Close the back of a floor cabinet. The opening is 720 mm wide and 470 mm high, in a welded frame of 40 mm square steel tube, and the panel's outside should lie flush with the frame's. It never has to come off: it is fixed to the two upright tubes before the whole cabinet is powder coated. It carries nothing except a knee or a hand when the cabinet is pushed about, but it should not drum or bulge. Expect the frame to stray by a few tenths of a millimetre after welding. 300 a year, for indoor use.

A flat sheet in a 720 x 470 mm opening would have limp edges and nothing to weld by, so I fold all four edges inward. The result is a shallow pan in 1 mm DC01, laser-cut and bent, with flanges 15 mm deep. The flanges stiffen the edges, and the side ones lie against the uprights, where short stitch welds hold them. They do little for the middle: the flat 1 mm sheet between them would still ring, at about 16 Hz. So a self-adhesive damping sheet of about 500 x 300 mm on the middle of its inside deadens it. It is stuck on after powder coating, because the oven would spoil it.

Outside it measures 719 x 469 mm, which leaves 0.5 mm all round. The frame may stray by a few tenths, and the flanges cannot make up for it: only their free edges spring, while the flat sheet holds the bends at full width. With just 0.1 mm all round, the pan would be 0.1 mm too wide for an opening 0.3 mm too narrow, and forced in, its face would bulge by about 5 mm. The corners stay open, so that each side flange can be pressed out against its upright for welding; closed corners would make the pan too rigid for that. There are no holes and no separate fasteners.

The model, in CadQuery:

```python
"""Rear pan. A damping sheet of 500 x 300 goes on the middle of its inside after powder coating."""

import cadquery as cq

PANEL_T = 1
CABINET_W = 800
CABINET_H = 550
TUBE = 40
PAN_DEPTH = 15
PAN_PLAY = 1  # both sides together; the welded frame strays by a few tenths
OPENING_W = CABINET_W - 2 * TUBE
OPENING_H = CABINET_H - 2 * TUBE


def channel(plane, width, length, t, height):
    """A sheet on z = 0 with two opposite edges bent up, inner bend radius t; width and height over its outside."""
    x = width / 2
    return (
        cq.Workplane(plane)
        .moveTo(-x, height)
        .lineTo(-x, 2 * t)
        .tangentArcPoint((2 * t, -2 * t))
        .lineTo(x - 2 * t, 0)
        .tangentArcPoint((2 * t, 2 * t))
        .lineTo(x, height)
        .lineTo(x - t, height)
        .lineTo(x - t, 2 * t)
        .tangentArcPoint((-t, -t))
        .lineTo(-x + 2 * t, t)
        .tangentArcPoint((-t, t))
        .lineTo(-x + t, height)
        .close()
        .extrude(length / 2, both=True)
    )


def pan(width, length, t, height):
    """A sheet on z = 0 with its four edges bent up and its corners open."""
    sides = channel("XZ", width, length - 4 * t, t, height)
    ends = channel("YZ", length, width - 4 * t, t, height)
    return sides.union(ends)


result = pan(OPENING_W - PAN_PLAY, OPENING_H - PAN_PLAY, PANEL_T, PAN_DEPTH)
```
